The button panel of a garden robot sits in a recess in the cover, sloping 15 degrees, out in the rain. Something must keep water from running between the panel's bezel and the cover.

- Panel outline, in mm from its centre, x up the slope: front arc through (51, -48), (60, 0), (51, 48); side arcs through (51, ±48), (3, ±51), (-57, ±37); rear arc through (-67, 0). Corners have a 13 mm radius.
- The cover offers a flat ledge from 2.2 to about 10 mm inside that outline at the sides. Its opening is cut plumb, not square to the slope, so the ledge ends at 8.7 mm at the upper end and at 11.3 mm at the lower.
- The bezel's flat foot covers the band from 1.8 to 11 mm from above.
- Four screws pull the bezel down to a hard stop, which leaves a 2 mm gap.
- The screws are small and bite in plastic, so the seal must be soft.
- Splashing water only, no pressure; sun-warmed cover.
- 30,000 a year.

The gap is fixed at 2 mm and the screws are weak, so I want a material that gives a lot for little force. Closed-cell foam does that and takes up no water. At 3 mm free thickness it is squeezed by a third, enough to follow a moulded ledge that isn't quite flat.

The ring runs from 2.6 to 7.8 mm inside the panel's outline, a band 5.2 mm wide. Its outer edge stays 0.4 mm off the recess wall, so it drops in without curling. Its inner edge stays about 2.2 mm short of the ledge's edge at the sides, and 0.9 mm at the upper end, where the ledge is narrowest. The foam's cells take up most of the squeeze, so it spreads by only a few tenths of a millimetre and doesn't hang into the opening.

It is cut in one piece from sheet with a steel-rule die. A closed ring has no joint to leak, and the corners keep radii of 10.4 mm outside and 5.2 mm inside, which a bent rule can follow.

CAD program (CadQuery, mm):

```python
"""Panel gasket."""

import math
import cadquery as cq

PANEL_EDGE = [(60, 0), (51, 48), (3, 51), (-57, 37), (-67, 0)]  # front, corner, side, corner, rear
LEDGE_Z = -6
LEDGE_W = 10
PANEL_GASKET = (3, 2)


def arc_circle(start, middle, end):
    """Centre and radius of the circle through three points."""
    bx, by = middle[0] - start[0], middle[1] - start[1]
    cx, cy = end[0] - start[0], end[1] - start[1]
    b2, c2 = bx**2 + by**2, cx**2 + cy**2
    d = 2 * (bx * cy - by * cx)
    x, y = (cy * b2 - by * c2) / d, (bx * c2 - cx * b2) / d
    return cq.Vector(start[0] + x, start[1] + y), math.hypot(x, y)


def rounded_corner(circle, following, inward, radius):
    """Ends of the fillet between two successive counterclockwise arcs."""
    (c1, r1), (c2, r2) = circle, following
    a, b = r1 - inward - radius, r2 - inward - radius
    span = (c2 - c1).Length
    u = (c2 - c1).normalized()
    along = (span**2 + a**2 - b**2) / (2 * span)
    across = math.sqrt(a**2 - along**2)
    centre = c1 + u * along + cq.Vector(-u.y, u.x) * across
    ends = [centre + (centre - c).normalized() * radius for c in (c1, c2)]
    return [(p.x, p.y) for p in ends]


def panel_layer(inward, z0, z1):
    front, fore, side, aft, rear = PANEL_EDGE
    mirrored = lambda p: (p[0], -p[1])
    circles = [
        arc_circle(mirrored(fore), front, fore),
        arc_circle(fore, side, aft),
        arc_circle(aft, rear, mirrored(aft)),
        arc_circle(mirrored(aft), mirrored(side), mirrored(fore)),
    ]
    radius = max(13 - inward, 3)
    points = []
    for circle, following in zip(circles, circles[1:] + circles[:1]):
        points += rounded_corner(circle, following, inward, radius)

    shield = (
        cq.Workplane("XY", origin=(0, 0, z0))
        .moveTo(*points[-1])
        .threePointArc((front[0] - inward, 0), points[0])
    )
    for point in points[1:]:
        shield = shield.tangentArcPoint(point, relative=False)
    return shield.close().extrude(z1 - z0)


def make_panel_gasket():
    gasket = panel_layer(2.6, LEDGE_Z, LEDGE_Z + PANEL_GASKET[0])
    return gasket.cut(panel_layer(LEDGE_W - 2.2, LEDGE_Z, 0))


result = make_panel_gasket()
```
